- Leads 200 A continuously between a cable terminal and a contact at the end of a steel arm. Outdoors.
- Datum: centre of the insulator's end face; x outward, z along the arm.
- The arm's outer face is at x = 6, 40 mm wide, ending at z = 199.
- M8 bolts through the arm at z = 20, 166 and 187; at one end of the product an 8.7 mm peg takes the place of the bolt at 187. The bolt at 20 has a spring washer 14.8 mm across.
- The contact is clamped on the outer side from about z = 155 upward.
- Cable lugs: two M8 studs parallel to z, at x = 26 and 56. A steel support lies under them with its top at z = 6.5.
- The cable pulls outward with up to 250 N.
- 6,000 a year, two per product.

Copper ETP, because the loss has to stay small in a part that is bolted to others and cooled only by air. A section of 25 × 3 mm carries 200 A at 2.7 A/mm². Over roughly 250 mm that is 58 microohm and 2.3 W. Beside the 9 mm holes the density rises to 4.2 A/mm², but only for a few millimetres.

One bent piece serves as conductor and terminal pad, which saves a bolted joint. It is laser-cut, bent once on a brake with a 3 mm inside radius, and tinned so that the laps stay clean outdoors. The edge of the lowest hole is only 3 mm from the bend, over the opening of the die, and would be pulled out of round. So that hole is left out of the laser's cut and drilled from the arm's side after bending, before the tinning.

The foot lies on the steel support and runs out to x = 70, past the second stud. The bend ends at z = 12.5, just below the edge of the lowest bolt's washer, so that washer sits flat. The cable's pull bends the copper only between washer and foot: 250 N × 4.6 mm / 37.5 mm³ = 31 MPa.

The model, in CadQuery:

```python
"""Strap. Carries the current along the arm; its foot is the terminal pad."""

import cadquery as cq

CLEAR = {3: 3.1, 5: 5.5, 8: 9}
BOLT_R = 20
ARM_T = 6
ARM_L = 199
ARM_HOLES = (166, 187)
STRAP_W, STRAP_T = 25, 3
SEAT = ARM_T + STRAP_T  # outer face of the strap
PAD_Z, PAD_END, PAD_HOLES = 9.5, 70, (26, 56)  # M8 studs for cable lugs with a hole of 8.4

x, z = SEAT - STRAP_T, PAD_Z - STRAP_T
strap = (
    cq.Workplane("XZ")
    .polyline([(x, ARM_L), (x, z), (PAD_END, z), (PAD_END, PAD_Z), (SEAT, PAD_Z), (SEAT, ARM_L)])
    .close()
    .extrude(STRAP_W / 2, both=True)
    .edges(cq.selectors.NearestToPointSelector((SEAT, 0, PAD_Z)))
    .fillet(STRAP_T)
    .edges(cq.selectors.NearestToPointSelector((x, 0, z)))
    .fillet(2 * STRAP_T)
)
strap = (
    strap.copyWorkplane(cq.Workplane("YZ", origin=(SEAT, 0, 0)))
    .pushPoints([(0, height) for height in (BOLT_R, *ARM_HOLES)])
    .hole(CLEAR[8])
)
strap = (
    strap.copyWorkplane(cq.Workplane("XY", origin=(0, 0, PAD_Z)))
    .pushPoints([(hole, 0) for hole in PAD_HOLES])
    .hole(CLEAR[8])
)

result = strap
```
